Under the cylinder plate of an air press, this part guides a moving head and stops it after 25 mm of downward travel, taking 1,319 N from it there. From the press axis at the plate's underside, the plate offers M5 screws at (±25, ±36.5) and 5.02 mm slip holes, 7 deep, at (±26.5, 0) for 5 mm dowels pressed 10 mm into this part, and has pockets 16 mm wide and 12 deep above the two guide rods; a 40 mm ram runs down the axis, and the 8 mm rods at (0, ±34) run in bushes 10 mm outside and 12 long, inside return springs 12 mm outside that need 17 mm when the head is down. Each rod ends in a stop washer 15 mm across and 2 thick under a screw head 2.75 high, the raised head comes within 56 mm of the plate, and 500 are needed a year.

Each rod needs a bush, a spring and a stop, and I stack all three in one stepped bore. The lower 12 mm holds the bush. Above it a 12.5 mm bore holds the spring, and a step to 15.5 mm catches the washer.

The stop's depth follows from the travel. Washer and screw head are 4.75 mm high and rise 25, so they need 29.75 mm. The plate's pocket gives 12, and a step 19 mm down leaves 1.25 mm spare. With 17 for the spring and 12 for the bush the block is 48 mm high, inside the 56 allowed.

Each washer bears on a ring from 12.5 to 15 mm, 54 mm², so 660 N makes 12 MPa, easy for 6061. I mill the block 64 x 86 mm, with a 42 mm bore that clears the ram by 1 mm. Bush seats and dowel holes are reamed in one set-up to keep the head on the axis.

CAD program (CadQuery, mm):

```python
"""Guide block. Each guide rod's bore holds a bush, a return spring, and the step that its stop washer lands on.

The origin is on the press axis at the block's underside; the plate's underside lies on the top face, at z = 48.
"""

import cadquery as cq

PITCH = {4: 0.7, 5: 0.8, 6: 1, 8: 1.25, 10: 1.5}
BLOCK_TAP = (5, 12)
LEAD_IN = 0.6
DOWEL_D = 5
DOWEL_IN = 10
CORNER_R = 5
BLOCK_L, BLOCK_W, BLOCK_H = 64, 86, 48
BLOCK_GRID = (50, 73)
BLOCK_DOWEL_X = 26.5
GUIDE_BUSH_D = 10
GUIDE_BUSH_L = 12
SPRING_BORE = 12.5
STOP_BORE = 15.5
STOP_DEPTH = 19
GUIDE_Y = 34
RAM_BORE = 42

GUIDES = [(0, -GUIDE_Y), (0, GUIDE_Y)]
BLOCK_DOWELS = [(-BLOCK_DOWEL_X, 0), (BLOCK_DOWEL_X, 0)]


def tapped(body, spacing, m, depth):
    body = body.faces(">Z").workplane().rarray(*spacing, 2, 2).hole(m, depth)
    return (
        body.faces(">Z").workplane()
        .rarray(*spacing, 2, 2)
        .hole(m - PITCH[m], depth + 2 * PITCH[m])
    )


block = (
    cq.Workplane("XY")
    .box(BLOCK_L, BLOCK_W, BLOCK_H, centered=(True, True, False))
    .edges("|Z").fillet(CORNER_R)
    .faces(">Z").workplane().hole(RAM_BORE)
)

# Seats for bushes, chamfered at the mouth.
block = (
    block.faces("<Z").workplane()
    .pushPoints(GUIDES)
    .cskHole(GUIDE_BUSH_D, GUIDE_BUSH_D + 2 * LEAD_IN, 90)
)

block = (
    block.faces(">Z").workplane()
    .pushPoints(GUIDES).hole(SPRING_BORE, BLOCK_H - GUIDE_BUSH_L)
    .faces(">Z").workplane()
    .pushPoints(GUIDES).hole(STOP_BORE, STOP_DEPTH)
    .faces(">Z").workplane()
    .pushPoints(BLOCK_DOWELS).hole(DOWEL_D, DOWEL_IN + 1)
)
block = tapped(block, BLOCK_GRID, *BLOCK_TAP)

result = block
```
